Cooling air enters our rack UPS through a window in its moulded bezel. We need the sheet that fills this window. It should be more than 60% open, yet keep out a 12 mm test finger pushed with 10 N, as a fan turns behind it.

Take the window's centre as datum, x across and y up. The window is 301 mm wide and 154 mm high. The flat land behind it ends at x ±154.7 and y ±81.4 mm. Six round bosses, 4.4 mm in diameter, stand on the land at x −135, 0 and 135, y ±80.4, and can locate the sheet. From behind, the rim of a filter frame presses the sheet's edge against the land; there is 1 mm between rim and land.

The stream is about 150 m³/h, at up to 40 °C. The sheet is in full view, so its pattern should end neatly at the window's edge. Yearly need: 4,000.

Open area and finger safety pull against each other, so I use six-sided openings in staggered rows, with narrow webs of even width between them. Each opening is 8.5 mm wide and 7.0 mm high, too small for the 12 mm finger. One opening has 35.3 mm² in a cell of 49.1 mm², which makes the field 72% open. The air then passes at 0.042 m³/s / (0.046 m² × 0.72) = 1.3 m/s.

The sheet is 1 mm DC01 steel, which fills the gap under the frame's rim. Its webs are 1.1 mm wide, a little more than the thickness, so that punching doesn't twist them.

The pattern divides the window into whole steps and ends in half openings along its edge. Round it runs a plain margin of 4 mm, where the rim presses. Six notches, 4.8 mm wide, fit over the bosses with 0.2 mm on each side and place the sheet.

A cluster punch makes many openings at a stroke, and single tools finish the edge. Paint covers the cut edges, which would otherwise rust.

The model, in CadQuery:

```python
"""Mesh."""

import math
import cadquery as cq

BOTH = (-1, 1)
SEAM = 0.2
MESH = (301, 154)
MESH_T = 1
MESH_COLUMNS, MESH_ROWS, MESH_WEB, MESH_NECK = 63, 30, 1.1, 2
MESH_STEP = (MESH[0] / MESH_COLUMNS, MESH[1] / MESH_ROWS)
MESH_BLANK = (309, 162)
FRAME_BOSS, FRAME_SCREWS = 4.4, [(135 * k, 80.4 * s) for k in (-1, 0, 1) for s in BOTH]


def mesh_cells():
    """The corners of each six-sided opening; those along the rim are halves."""
    half_w, half_h = MESH[0] / 2, MESH[1] / 2
    step_x, step_y = MESH_STEP
    slope = (step_y - MESH_NECK) / step_x
    wide = step_x - MESH_WEB / 2
    tip = step_y - MESH_NECK / 2 - MESH_WEB / 2 * math.hypot(1, slope)
    neck = tip - wide * slope
    cell = [(wide, -neck), (wide, neck), (0, tip), (-wide, neck), (-wide, -neck), (0, -tip)]
    cells = []
    for row in range(MESH_ROWS + 1):
        for column in range(1 - row % 2, MESH_COLUMNS + 1, 2):
            x, y = column * step_x - half_w, row * step_y - half_h
            kept = [(x + u, min(max(y + v, -half_h), half_h)) for u, v in cell if abs(x + u) < half_w + 1]
            cells.append(kept)
    return cells


blank = (
    cq.Sketch()
    .rect(*MESH_BLANK)
    .vertices()
    .fillet(5)
    .reset()
    .push(FRAME_SCREWS)  # notches place it on the bezel's bosses
    .rect(FRAME_BOSS + 2 * SEAM, FRAME_BOSS + 2 * SEAM, mode="s")
    .reset()
)
outline = blank.faces().val().outerWire()
openings = [cq.Wire.makePolygon(cell, close=True) for cell in mesh_cells()]
sheet = cq.Face.makeFromWires(outline, openings)
mesh = cq.Solid.extrudeLinear(sheet, cq.Vector(0, 0, MESH_T))

result = cq.Workplane(obj=mesh.clean())
```
